Rear panel of the connector box on a robot arm's base. Service staff plug in here, and the encoder battery hangs behind it.
- The box has a recess of 87 × 103 mm, 5 mm deep, with corners of 6.5 mm radius and M3 inserts on 76 × 92 mm about its centre.
- Behind the recess is an opening of 78 × 84 mm; everything fitted, with its nuts, must pass it.
- To be carried: one M30 socket (nut 34 mm across flats), two M20 sockets (24 mm) and four M10 air unions (12 mm).
- Battery: 32 × 16 mm, with two M3 threads 24 mm apart.
- Plugs are pushed in by hand. The finish matches a painted arm.
- Quantity: 60 a year.

Everything here is a hole in a flat sheet, so one laser cut makes the part: 2 mm aluminium, 86 × 102 mm with 6 mm corners. That leaves 0.5 mm of play all round in the recess.

The nuts set the layout, since over their corners they are wider than the sockets' threads. The large socket sits low on the left and the two small ones stand above each other on the right, 30 mm apart, where nuts of 27.7 mm over corners still turn. The four air unions share a row along the top at 16 mm pitch. The battery fits between that row and the large socket. All nuts stay inside the 78 × 84 mm opening.

Socket holes are 0.4 mm over their threads. Four 3.4 mm holes near the corners fix the plate, and two more hold the battery. It is tumbled to take off the burrs, then painted.

The part in CadQuery (millimetres):

```python
"""Connector plate."""

import cadquery as cq

CLEAR = {3: 3.4, 4: 4.5, 5: 5.5, 6: 6.6, 8: 9, 10: 11}  # ISO 273 medium

PLATE_SIZE, PLATE_T = (86, 102), 2
PLATE_SCREWS = (76, 92)
BRAKE_SOCKET, SERVICE_SOCKET, USER_SOCKET = ((-15, -20), 30), ((21, -24), 20), ((21, 6), 20)
AIR_PORTS, AIR_THREAD = [(u, 32) for u in (-24, -8, 8, 24)], 10
BATTERY_AT, BATTERY_EARS = (-15, 11), 24

ears = [(BATTERY_AT[0] + side * BATTERY_EARS / 2, BATTERY_AT[1]) for side in (-1, 1)]

plate = (
    cq.Workplane("XY")
    .box(*PLATE_SIZE, PLATE_T, centered=(True, True, False))
    .edges("|Z")
    .fillet(6)
    .faces(">Z")
    .workplane(origin=(0, 0, 0))
    .pushPoints(AIR_PORTS)
    .hole(AIR_THREAD + 0.4)
    .pushPoints(ears)
    .hole(CLEAR[3])
    .rarray(*PLATE_SCREWS, 2, 2)
    .hole(CLEAR[3])
)

for at, d in (BRAKE_SOCKET, SERVICE_SOCKET, USER_SOCKET):
    plate = plate.pushPoints([at]).hole(d + 0.4)

result = plate
```
